Students change the battery of a wearable device through an opening at the end of its printed cover. This part closes it. Datum: x from the cover's end face, y from the opening's middle, z from its base.

- Opening: 46 mm wide, 26 mm long, far corners R5, through end wall and roof from z = 4 up.
- The end wall is upright to z = 28, then slopes back, by 4.5 mm at z = 32.5 and by 6.5 mm at the flat roof at z = 35. The roof's underside is at 33.
- Grooves along both sides, 1.5 mm deep, z = 31 to 33.
- A notch in the roof's underside, 18.6 mm wide, x = 35.3 to 40, 1 mm deep.
- Two ledges with tops at z = 28.65, x = 30 to 40, from 18.6 to 20.8 mm either side of y = 2.1. A wall stands along the outer edge of each, from x = 28 inward and up to the roof.
- Opens by hand along x, at about 20 N, never by shaking.
- 150 a year.

The grooves and the notch suggest a hatch that slides in along x and snaps. I print it in PETG with its face on the bed, so that the spring tongue bends along the layers and not across them.

The skin repeats the cover's shape with a 0.3 mm gap all round, and its roof stands 1 mm proud, which gives the thumb an edge to push. Rails 1.6 mm thick run in the side grooves.

The tongue is 18 mm wide and 1.6 mm thick, and its barb reaches 0.8 mm above the roof's underside. Over about 14 mm of free length the strain is 3 x 1.6 x 0.8 / (2 x 14²) = 1%, which PETG takes repeatedly.

The tongue gets that length only if it comes off the printer free of the hatch's own roof, which covers its first 3.7 mm. Under a plain roof the gap there would be 0.2 mm, which is one layer, and PETG printed so close is apt to stick. The tongue would then be free over 10.3 mm only, with a strain of 3 x 1.6 x 0.8 / (2 x 10.3²) = 1.8% and 2.5 times the force to bend it. The roof's underside is therefore cut back by 0.6 mm above the tongue, from x = 22 to the roof's inner edge and 20 mm wide. That makes a slot of 0.8 mm, from which the support can be pulled, and leaves 2.4 mm of roof.

A tongue alone would let go when the whole hatch tilts. Two fingers, 2.5 mm wide and 4 mm deep, therefore run between the ledges and the roof with little play. They keep the hatch level, so the barb releases only by bending. The 20 N is an estimate to be tried.

The model, in CadQuery:

```python
"""Battery hatch. Slides off toward -x. The cover's end face is at x = 80 here, and the opening's middle at y = -6.5. Two stiff fingers beside its tongue keep it level, so that the barb lets go only by bending, at about 20 N."""

import cadquery as cq

WALL, GAP = 2.2, 0.3  # printed covers
ARM_TOP = 80
ARM_WALL_H, ARM_CHAMFER, ARM_H = 28, 4.5, 35
FACE_INSET = 6.5
HATCH_Y, HATCH_W, HATCH_END, HATCH_R, HATCH_PROUD = -6.5, 46, 106, 5, 1
RAIL_Z, RAIL_T, RAIL_OUT = 31.2, 1.6, 1.5
CATCH_W, CATCH_END, BARB = 18, 120, 1
FINGER_X = 92
FINGER_W = 2.5
FINGER_Z = 28.8
HOLDER_Y = -4.4
HOLDER_Z = 4
HOLDER_SIZE = (72.4, 41, 12)

CEILING = ARM_H - 2
BAY = HOLDER_SIZE[1] / 2 + GAP


def block(x, y, z):
    """A box between two values on each axis."""
    size = [max(v) - min(v) for v in (x, y, z)]
    return cq.Workplane("XY").box(*size, centered=False).translate((min(x), min(y), min(z)))


def plate(corners, y, width):
    """A plate with corners (x, z), its middle at y."""
    return cq.Workplane("XZ", origin=(0, y, 0)).polyline(corners).close().extrude(width / 2, both=True)


side, top = HATCH_W / 2 - GAP, RAIL_Z + RAIL_T
bottom, end = HOLDER_Z + GAP, HATCH_END - GAP
cover = [
    (ARM_TOP, bottom),
    (ARM_TOP, ARM_WALL_H + HATCH_PROUD),
    (ARM_TOP + ARM_CHAMFER, ARM_WALL_H + ARM_CHAMFER + HATCH_PROUD),
    (ARM_TOP + FACE_INSET, ARM_H + HATCH_PROUD),
    (end, ARM_H + HATCH_PROUD),
    (end, CEILING),
    (ARM_TOP + FACE_INSET + 1, CEILING),
    (ARM_TOP + ARM_CHAMFER + 1.2, CEILING - 2.5),
    (ARM_TOP + WALL, ARM_WALL_H - 1),
    (ARM_TOP + WALL, bottom),
]
tongue = [
    (HATCH_END - 10, RAIL_Z),
    (CATCH_END - 0.5, RAIL_Z),
    (CATCH_END - 0.5, top - 0.2),
    (CATCH_END - 3, top + BARB),
    (CATCH_END - 4, top + BARB),
    (CATCH_END - 4.7, top),
    (HATCH_END - 4, top),
    (HATCH_END - 4, CEILING + 0.5),
    (HATCH_END - 10, CEILING + 0.5),
]
finger = [
    (FINGER_X + 3, FINGER_Z),
    (CATCH_END - 2.5, FINGER_Z),
    (CATCH_END - 0.5, FINGER_Z + 1),
    (CATCH_END - 0.5, top - 0.6),
    (CATCH_END - 2.5, top),
    (HATCH_END - 3, top),
    (HATCH_END - 3, CEILING + 0.5),
    (FINGER_X, CEILING + 0.5),
]

hatch = plate(cover, HATCH_Y, 2 * side).edges("|Z and >X").fillet(HATCH_R - GAP)
hatch = hatch.cut(
    block((HATCH_END - 4, HATCH_END), (HATCH_Y - CATCH_W / 2 - 1, HATCH_Y + CATCH_W / 2 + 1), (CEILING - 1, CEILING + 0.6))
)  # so that the tongue doesn't stick to the roof in printing
for s in (-1, 1):
    hatch = (
        hatch
        .union(block((ARM_TOP + 6, HATCH_END - HATCH_R), (HATCH_Y + s * (side - 2.5), HATCH_Y + s * (side + RAIL_OUT)), (RAIL_Z, top)))
        .union(block((ARM_TOP + 8, HATCH_END - HATCH_R), (HATCH_Y + s * (side - 2.5), HATCH_Y + s * (side - 0.2)), (RAIL_Z, CEILING + 0.5)))
        .union(plate(finger, HOLDER_Y + s * (BAY - GAP - FINGER_W / 2), FINGER_W))
    )
hatch = hatch.union(plate(tongue, HATCH_Y, CATCH_W))

result = hatch
```
